- Carries current from a main cable to a tap cable through their insulation. Four work in parallel, two in each of two facing jaws: 300 A together, 6 kA for a second.
- Datum: bolt axis, and the midplane between the open jaws. Main at +14.5 mm, tap at -14.5 mm.
- Cores: main 13.4 to 6.5 mm, tap 10.6 to 4.1 mm, copper or aluminium, under 2 mm of insulation. Bite about 0.5 mm from each side.
- Open channels must pass 17.5 mm (main) and 14.7 mm (tap), with a rubber skin over the contacts.
- The jaws close by 15.6 mm.
- The jaws clamp with 11 kN, shared equally by the cables and by the two blades of a jaw.
- Seat: a slot in the moulded plastic jaw that follows the blade's outline. Room: 20.5 mm either side of the bolt axis, 31 mm from the midplane.
- It must stay in the jaw during assembly without loose fixings.
- 800,000 a year.

One flat outline, blanked from 2 mm strip, does the whole job. Hard CuCr1Zr combines conductivity with a yield of 450 MPa, and tin suits both cable metals.

The middle teeth stand 10 mm from the midplane at the main and 9.3 mm at the tap. Closed, they are 4.4 and 3 mm apart, enough to bite cores of 6.5 and 4.1 mm. Three teeth at 3.4 mm pitch lie on a 12 mm arc that cradles the cable. Each has a 0.5 mm land and is about 3 mm high, more than insulation and bite together.

The narrowest section is about 11.5 x 2 mm, so four blades give 92 mm2 and 3.3 A/mm2. Between the cables the blade is 20.5 mm deep. With support only at the bolt axis, 2.75 kN at 14.5 mm bends it with 285 MPa.

The humped back carries a 0.4 mm barb at each side, which bites into the plastic and holds the blade.

The part in FreeCAD (millimetres):

```python
"""Blade."""

import math

import FreeCAD as App
import Part
from FreeCAD import Vector

CABLE_Y = 14.5
ROOF_R = 30.5
BLADE_T = 2
BLADE_Y = 19.8
BLADE_R = 0.5
WAIST_Y, WAIST_Z, HUMP_Y, HUMP_Z, BACK_Z = 4, 10, 11, 28.5, 24.5
BARB, BARB_Z = 0.4, 27
TEETH, TOOTH_PITCH, TOOTH_H, TOOTH_LAND, BITE_R = 3, 3.4, 4, 0.5, 12
BITES = [(-CABLE_Y, 9.3), (CABLE_Y, 10)]


def both_sides(half):
    """An outline that is symmetric about its second axis."""
    return [*half, *[(-u, v) for u, v in reversed(half)]]


def tooth_tips(place, depth):
    """The tips of one group of teeth, on an arc that cradles the cable."""
    offsets = [(k - (TEETH - 1) / 2) * TOOTH_PITCH for k in range(TEETH)]
    return [(place + u, depth - BITE_R + math.sqrt(BITE_R**2 - u**2)) for u in offsets]


def blade_outline():
    """A blade's corners and their radii: a group of wedge teeth for each cable, a deep waist between them, and a humped back with two barbs."""
    groups, half = [], BLADE_Y - CABLE_Y
    for place, depth in BITES:
        tips = tooth_tips(place, depth)
        root = tips[0][1] + TOOTH_H
        corners = [(place - half, root, BLADE_R)]
        for (y, z), following in zip(tips, [*tips[1:], None]):
            corners += [(y - TOOTH_LAND / 2, z, 0), (y + TOOTH_LAND / 2, z, 0)]
            if following:
                corners.append((y + TOOTH_PITCH / 2, (z + following[1]) / 2 + TOOTH_H, BLADE_R))
        groups.append([*corners, (place + half, root, BLADE_R)])
    barb = [(HUMP_Y, BARB_Z - BARB / 2), (HUMP_Y + BARB, BARB_Z), (HUMP_Y, BARB_Z + 2 * BARB)]
    back = both_sides([(BLADE_Y, BACK_Z), (HUMP_Y, BACK_Z), *barb, (HUMP_Y, HUMP_Z), (WAIST_Y, ROOF_R)])
    waist = [(y, WAIST_Z, BLADE_R) for y in (-WAIST_Y, WAIST_Y)]
    return [*groups[0], *waist, *groups[1], *[(y, z, 0 if (abs(y), z) in barb else BLADE_R) for y, z in back]]


def rounded_face(outline):
    """A flat face from corners and their radii."""
    points = [Vector(y, z, 0) for y, z, _ in outline]
    corners = []
    for i, (_, _, radius) in enumerate(outline):
        point = points[i]
        if not radius:
            corners.append((point, None, point))
            continue
        before = (points[i - 1] - point).normalize()
        after = (points[(i + 1) % len(points)] - point).normalize()
        half_angle = before.getAngle(after) / 2
        setback = radius / math.tan(half_angle)
        middle = point + (before + after).normalize() * (radius / math.sin(half_angle) - radius)
        corners.append((point + before * setback, middle, point + after * setback))

    edges = []
    for i, (start, middle, end) in enumerate(corners):
        if middle is not None:
            edges.append(Part.Arc(start, middle, end).toShape())
        edges.append(Part.LineSegment(end, corners[(i + 1) % len(corners)][0]).toShape())
    return Part.Face(Part.Wire(edges))


blade = rounded_face(blade_outline()).extrude(Vector(0, 0, BLADE_T))

result = blade
Part.show(result)
```
